On a drip oiler a knurled adjuster sets the feed by its height, and engine vibration must not turn it. This part holds it, yet lets fingers turn it in clicks. Heights are from the cover's boss, on which the part sits.

- A nut on a 10 mm stem clamps the cover from above. Its flange is 18.4 mm across. The nut reaches 4.9 mm once the part is in place.
- The adjuster is 15.5 mm across, with 44 straight grooves 0.35 mm deep.
- The grooves run from 6.5 to 15.3 mm at the usual setting. The adjuster moves 1.2 mm up or down from there.
- The adjuster is screwed on from above, after this part.
- Oily surroundings; 1,500 a year.

The nut already clamps the stack, so the spring starts as a washer under it, 18.4 mm across with a 10.2 mm bore. An arm 4 mm wide rises from the washer. It is set to one side of the middle, so that its bend starts just outside the nut's flange.

At the top a wing turns in at 45°, and with the adjuster on, its edge reaches the bottom of the grooves, 7.4 mm from the axis. The wing stands from 10.5 to 14 mm, so it meets grooves at both ends of the adjuster's travel. Its upper corner is cut back 1.2 mm to lead the adjuster in from above.

The program draws the spring free, before the adjuster is on. With a square bend at the arm's foot, the wing would only touch the bottom of the grooves, with no force to hold the adjuster against vibration. The bend is therefore 92°, which sets the wing's free edge about 0.4 mm further in. The adjuster pushes the arm back upright, and the wing presses into the grooves.

It is 0.5 mm phosphor bronze, laser cut and bent to an inside radius of 1 mm, twice the thickness, to avoid cracks.

Until the adjuster is on, the wing overhangs the nut's flange by about 2.2 mm. The nut therefore has to be slid in under it first, and the two go down the stem together.

The part in CadQuery (millimetres):

```python
"""Detent spring, drawn free, before the adjuster pushes its wing out."""

from math import cos, radians, sin
import cadquery as cq

COVER_BORE = 10.2  # the washer's bore too; it clears the 10 mm stem
FLANGE_D = 18.4
ADJUSTER_D = 15.5
KNURL_DEPTH = 0.35
DETENT_T, DETENT_W, DETENT_H, DETENT_BEND_R, DETENT_REACH = 0.5, 4, 14, 1, 8.9
DETENT_FREE = 2  # degrees that the arm is bent past square; the other sizes are with the adjuster on, and the arm upright
WING_H, WING_ANGLE, WING_LEAD_IN, WING_TIP = 3.5, 45, 1.2, ADJUSTER_D / 2 - KNURL_DEPTH
WING_L = (DETENT_REACH - WING_TIP) / cos(radians(WING_ANGLE)) + DETENT_BEND_R
ARM_Y = -(WING_L + DETENT_BEND_R) * sin(radians(WING_ANGLE))  # the arm's edge, where the wing begins


def polar(r, angle):
    return r * cos(radians(angle)), r * sin(radians(angle))


outer_r = DETENT_BEND_R + DETENT_T
inner_x, outer_x = DETENT_REACH + DETENT_BEND_R, DETENT_REACH + outer_r
foot_bend, arm_l = polar(outer_r, DETENT_FREE), DETENT_H - outer_r  # the bend's end, from its centre, and the straight above it

arm = (
    cq.Workplane("XZ", origin=(0, ARM_Y, 0))
    .moveTo(0, 0)
    .lineTo(DETENT_REACH, 0)
    .tangentArcPoint((DETENT_REACH + foot_bend[0], outer_r + foot_bend[1]), relative=False)
    .polarLine(arm_l, 90 + DETENT_FREE)
    .polarLine(DETENT_T, 180 + DETENT_FREE)
    .polarLine(arm_l, 270 + DETENT_FREE)
    .tangentArcPoint((DETENT_REACH, DETENT_T), relative=False)
    .lineTo(0, DETENT_T)
    .close()
    .extrude(DETENT_W)
)

x, y = polar(DETENT_T, WING_ANGLE)
inner_bend, outer_bend = polar(DETENT_BEND_R, WING_ANGLE), polar(outer_r, WING_ANGLE)
wing = (
    cq.Workplane("XY", origin=(0, 0, DETENT_H - WING_H))
    .moveTo(inner_x, ARM_Y - DETENT_W)
    .lineTo(outer_x, ARM_Y - DETENT_W)
    .lineTo(outer_x, ARM_Y)
    .tangentArcPoint((DETENT_REACH + outer_bend[0], ARM_Y + outer_bend[1]), relative=False)
    .lineTo(WING_TIP + x, y)
    .lineTo(WING_TIP, 0)
    .lineTo(DETENT_REACH + inner_bend[0], ARM_Y + inner_bend[1])
    .tangentArcPoint((inner_x, ARM_Y), relative=False)
    .close()
    .extrude(WING_H)
    .faces(">Z")
    .edges(">Y")
    .chamfer(WING_LEAD_IN)
    .rotate((DETENT_REACH, 0, outer_r), (DETENT_REACH, 1, outer_r), -DETENT_FREE)  # leans in with the arm
)

flange = cq.Workplane("XY").circle(FLANGE_D / 2).extrude(DETENT_T)
bore = cq.Workplane("XY").circle(COVER_BORE / 2).extrude(DETENT_T)

result = arm.union(wing).union(flange).cut(bore)
```
